- Closes the electrics bay of a benchtop chiller at the rear and holds its connections. 2,000 a year.
- Datum: bench level, middle of the cabinet's front; x right, y back, z up, in mm.
- Hood: inside top at z 544; rear flanges end at y 470, M4 threads at x ±141.5, z 440, 469, 498.
- Deck: top at z 420, M4 from above at x ±85, y 455.
- Controller board: rear edge at y 443.5; D-sub 9 at x 96.4, z 500, USB-B at z 462.
- Mains inlet: cut-out 27.5 x 47.5 at x -62, z 503, M3 screws 20 to each side.
- Two hose ports in insulating bushes, spigot 28, flange 34: x ±22, z 465.
- Mains earth: M4 stud at x -98, z 455.
- Plugs should stay within the rear frame, which ends at y 490.
- Fitting a hose pushes a port with about 55 N. Wiped with 70% ethanol.

Plugs that stood out behind the cabinet would be knocked, so the middle of this panel is set back. Its rear face lies at y 446, 44 mm inside the frame's end, and its front face stays 1 mm clear of the controller board.

The sheet is 1.5 mm stainless 304, laser-cut and bent. It stands ethanol without paint, and its bare metal carries the earth stud. Four upright bends make the recess, 233 mm wide, with a wing on each side that lies on the hood's flange. The returns between them, 25.5 mm deep, also stiffen the panel against the 55 N push on a port. A foot bent backward rests on the deck, where its two screws can be reached from behind.

The port holes are 28.2 mm, which gives the bushes' spigots 0.2 mm of play and leaves 15.8 mm of metal between them. The D-sub opening is 14 x 32 mm and the USB opening 14 x 14 mm. Twelve narrow slots lie above the ports.

The part in CadQuery (millimetres):

```python
"""Back panel. Set back, so that the plugs stay inside the rear frame."""

import cadquery as cq

TOP = 545
WAIST_REAR = 465
SKIN_REAR = 470
SHEET = 1.5
PLATE = 2
DECK_Z = 420
REAR_WALL_Y = 446
CLEAR_4 = 4.5
CLINCH = {3: (4.2, 6.3, 1.5), 4: (5.4, 7.9, 2), 6: (8.7, 11, 4)}  # hole, body, height
STANDOFF_L = 10
PCB = 1.6
OUTLET, RETURN = (22, 42), (-22, 42)
PORT_Y = REAR_WALL_Y - SHEET
PORT_Z = 465
BUSH_SPIGOT = 28
CARRIER_X, BAY_X = 112, 118
CONTROLLER_Z = 482
RS232_AT = 18
USB_AT = -20
INLET_X = -62
INLET_Z = 503
EARTH_AT = (-98, 455)
BEND_IN, BEND_OUT = SHEET, 2 * SHEET  # bend radii

PORTS = [(x, PORT_Z) for x in (OUTLET[0], RETURN[0])]
BACK_SCREWS = [(x, REAR_WALL_Y + 9) for x in (-85, 85)]
FRAME_SCREWS = [(x, z) for x in (-141.5, 141.5) for z in (440, 498)]
HOOD_SCREWS = [(x, 469) for x in (-141.5, 141.5)]  # on toothed washers: they earth the hood
INLET_SCREWS = [(INLET_X - 20, INLET_Z), (INLET_X + 20, INLET_Z)]


def front(y, x=0, z=0):
    """Sketches in x and z; faces the front."""
    return cq.Workplane("XZ", origin=(x, y, z))


def window(x, z, width, height, radius):
    """Cutter for a rounded opening in the rear wall."""
    return front(REAR_WALL_Y, x, z).rect(width, height).extrude(SHEET).edges("|Y").fillet(radius)


socket_x = CARRIER_X + PLATE - STANDOFF_L - PCB - 6

# Rear wall with its side returns and flanges
wall = (
    cq.Workplane("XY", origin=(0, 0, DECK_Z + 4))
    .moveTo(0, PORT_Y)
    .hLineTo(BAY_X - BEND_OUT)
    .tangentArcPoint((BEND_OUT, BEND_OUT))
    .vLineTo(SKIN_REAR - BEND_IN)
    .tangentArcPoint((BEND_IN, BEND_IN))
    .hLineTo(150)
    .vLine(SHEET)
    .hLineTo(BAY_X + BEND_IN)
    .tangentArcPoint((-BEND_OUT, -BEND_OUT))
    .vLineTo(REAR_WALL_Y + BEND_IN)
    .tangentArcPoint((-BEND_IN, -BEND_IN))
    .hLineTo(0)
    .mirrorY()
    .extrude(116)
)

# Foot, bent back along the deck
foot = (
    cq.Workplane("YZ", origin=(-110, 0, 0))
    .moveTo(PORT_Y, TOP - 2)
    .vLineTo(DECK_Z + BEND_OUT)
    .tangentArcPoint((BEND_OUT, -BEND_OUT))
    .hLineTo(WAIST_REAR - 2)
    .vLine(SHEET)
    .hLineTo(REAR_WALL_Y + BEND_IN)
    .tangentArcPoint((-BEND_IN, BEND_IN))
    .vLineTo(TOP - 2)
    .close()
    .extrude(220)
)

panel = (
    wall.union(foot)
    .cut(window(INLET_X, INLET_Z, 27.5, 47.5, 1.5))  # IEC 60320 C14 inlet module
    .cut(window(socket_x, CONTROLLER_Z + RS232_AT, 14, 32, 1))  # D-sub 9
    .cut(window(socket_x, CONTROLLER_Z + USB_AT, 14, 14, 1))  # USB-B
    .cut(front(REAR_WALL_Y, 20, 514).rarray(8, 1, 12, 1).slot2D(36, 3, 90).extrude(SHEET))
    .cut(front(REAR_WALL_Y).pushPoints([EARTH_AT]).circle(2).extrude(SHEET))
    .cut(front(REAR_WALL_Y).pushPoints(PORTS).circle((BUSH_SPIGOT + 0.2) / 2).extrude(SHEET))
    .cut(front(REAR_WALL_Y).pushPoints(INLET_SCREWS).circle(CLINCH[3][0] / 2).extrude(SHEET))
    .cut(
        cq.Workplane("XY", origin=(0, 0, DECK_Z))
        .pushPoints(BACK_SCREWS)
        .circle(CLEAR_4 / 2)
        .extrude(SHEET)
    )
    .cut(
        front(SKIN_REAR + SHEET)
        .pushPoints(FRAME_SCREWS + HOOD_SCREWS)
        .circle(CLEAR_4 / 2)
        .extrude(SHEET)
    )
)

result = panel
```
